Here's the gear case for a robot vacuum's left side brush. It carries the motor and covers the gears. Take the brush's axis as origin, with x outward, y forward and z from the floor.

The motor stands upright at (-11.5, 9.6), its face at z 28.8. It has a 6 mm boss and two M2 threads 17 mm apart, on a line square to the one between the axes. Its pinion occupies z 22 to 24.9. A double gear on the motor's axis fills z 16.1 to 21.8. A second one on the brush's axis fills z 19.1 to 24.8 and needs a 2 mm steel pin, knurled at its upper end, hanging down to z 15.9. Both have a tip radius of 12.4 mm.

Below lies a cover at z 12, with bosses for 2.2 mm screws at (-17, -8.7) and (-28.9, 12.6), tops at z 18. The chassis opening leaves a 15 mm radius round both axes, and a 7 mm wide slot from there round each boss; the closed drive goes up through it from below. The pin sees about 4 N. Hair and dust must stay out. 50,000 a year.

The two axes are 15 mm apart and the gears nearly equal, so the case is a long round-ended cup, open below. It is moulded in ABS.

The room has a radius of 13 mm at the mouth. With 1 degree of draft it still leaves about 0.4 mm round the upper gear. A 1.6 mm wall brings the outside to 14.6 mm, 0.4 mm inside the chassis opening. The outside is widest at z 18 and tapers both ways from there, where the mould parts and the two ears sit on the cover's bosses.

The wall runs down to the cover at z 12 and closes the gears off from dust.

The roof is 1.8 mm thick and takes the motor on its outer face, with a 6.1 mm hole for its boss. Inside, a 5 mm boss reaches down to 0.2 mm above the upper gear. Boss and roof together grip the pin over 2.9 mm, and its hole stops short of the outer face.

The model, in build123d:

```python
"""Left brush case, where it stands in the robot: the brush's axis is at x = -90, y = 89, outward is toward -x, and z is from the floor. It is drawn as the right case and mirrored."""

import functools
import math
from build123d import *

DRAFT = 0.5  # degrees, where a call gives none; here each gives its own
SKIN = 2  # thickness of the cover below
GEAR_COVE = 0.5  # in the gear cases, where gears and screws' heads leave no more room
CLEAR = {2: 2.2, 2.2: 2.5, 2.5: 2.8, 2.6: 2.9, 2.9: 3.3}
PRESS, MOST_PRESS = 0.008, 0.08  # of moulded holes, as a share of the diameter and in mm; a knurl or a stake backs each fit
UNDER_Z = 10
COVER_TOP = UNDER_Z + SKIN
FINE = 0.5
PINION_TEETH = 12
WHEEL_TEETH = 48
PIN_D = 2
CASE_WALL, GEAR_ROOM = 1.6, 13
FINE_CENTRES = FINE * (PINION_TEETH + WHEEL_TEETH) / 2
CAN_SCREWS = 8.5
BRUSH = (90, 89)
BRUSH_TRAIN_ANGLE, BRUSH_CASE_SCREWS = 140, [(73, 80.3), (61.1, 101.6)]
BRUSH_ROOF_Z = 27
BRUSH_MOTOR_Z = 28.8
BRUSH_EAR_Z = 18


def polar(r, angle, centre=(0, 0)):
    return (centre[0] + r * math.cos(math.radians(angle)), centre[1] + r * math.sin(math.radians(angle)))


def tight(d):
    """The hole that grips a pin of that size."""
    return d - min(PRESS * d, MOST_PRESS)


BRUSH_MOTOR = polar(FINE_CENTRES, BRUSH_TRAIN_ANGLE, BRUSH)
BRUSH_MOTOR_SCREWS = [polar(CAN_SCREWS, BRUSH_TRAIN_ANGLE + a, BRUSH_MOTOR) for a in (90, -90)]


def discs(places, d):
    with BuildSketch() as sketch:
        with Locations(*places):
            Circle(d / 2)
    return sketch.sketch


def disc(d, at=(0, 0)):
    return discs([at], d)


def stadium(a, b, width):
    with BuildSketch() as sketch:
        SlotCenterPoint(((a[0] + b[0]) / 2, (a[1] + b[1]) / 2), b, width)
    return sketch.sketch


def prism(outline, z0, z1, draft=DRAFT, plane=Plane.XY):
    """An outline extruded from z0 to z1, narrowing toward z1 by the draft."""
    base, solids = plane.offset(z0), []
    for face in outline.faces():
        solid = Solid.extrude(base * face, base.z_dir * (z1 - z0))
        walls = [wall for wall in solid.faces() if abs(wall.normal_at().dot(base.z_dir)) < 0.5]
        solids.append(solid.draft(walls, base, draft if z1 > z0 else -draft) if draft else solid)
    return solids[0] if len(solids) == 1 else Compound(solids)


def pad(outline, z0, z1, draft=DRAFT, plane=Plane.XY):
    add(prism(outline, z0, z1, draft, plane))


def pocket(outline, z0, z1, draft=DRAFT, plane=Plane.XY):
    add(prism(outline, z0, z1, draft, plane), mode=Mode.SUBTRACT)


def holes(places, d, z0, z1, plane=Plane.XY):
    pocket(discs(places, d), z0, z1, 0, plane)


def coves(r, longer=0, where=lambda at: True):
    """Rounds the sharp inside corners of the piece in hand: those over a length whose middle lies in the given place."""
    sides = {}
    for face in faces():
        for edge in face.edges():
            if edge.length > longer and where(edge @ 0.5):
                sides.setdefault(edge, []).append((face.normal_at(edge @ 0.5), edge % 0.5))
    inside = lambda a, b: a[0].get_angle(b[0]) > 58 and a[0].cross(b[0]).dot(a[1]) < 0
    fillet([edge for edge, met in sides.items() if len(met) == 2 and inside(*met)], r)


def at_level(at, *heights):
    return any(abs(at.Z - z) < 0.01 for z in heights)


def brush_case_outline(more=0):
    return stadium(BRUSH, BRUSH_MOTOR, 2 * (GEAR_ROOM + more))


@functools.cache
def make_right_brush_case():
    with BuildPart() as case:
        pad(brush_case_outline(CASE_WALL), BRUSH_EAR_Z, BRUSH_MOTOR_Z, 1)
        pad(brush_case_outline(CASE_WALL), BRUSH_EAR_Z, COVER_TOP, 1)
        pad(discs(BRUSH_CASE_SCREWS, 6.2) + [stadium(at, BRUSH_MOTOR, 4.5) for at in BRUSH_CASE_SCREWS], BRUSH_EAR_Z, BRUSH_EAR_Z + 1.6, 0)
        pocket(brush_case_outline(), COVER_TOP, BRUSH_ROOF_Z, 1)
        coves(GEAR_COVE, where=lambda at: at_level(at, BRUSH_ROOF_Z))
        pad(disc(5, BRUSH), BRUSH_ROOF_Z, BRUSH_ROOF_Z - 2, 0)
        holes([BRUSH], tight(PIN_D), BRUSH_ROOF_Z - 2, BRUSH_ROOF_Z + 0.9)
        holes([BRUSH_MOTOR], 6.1, BRUSH_ROOF_Z, BRUSH_MOTOR_Z)
        holes(BRUSH_MOTOR_SCREWS, CLEAR[2], BRUSH_ROOF_Z, BRUSH_MOTOR_Z)
        holes(BRUSH_CASE_SCREWS, CLEAR[2.2], BRUSH_EAR_Z, BRUSH_EAR_Z + 1.6)
    return case.part


piece = make_right_brush_case()
about = Plane.YZ

with BuildPart() as twin:
    add(piece)
    mirror(about=about, mode=Mode.REPLACE)

result = twin.part
```
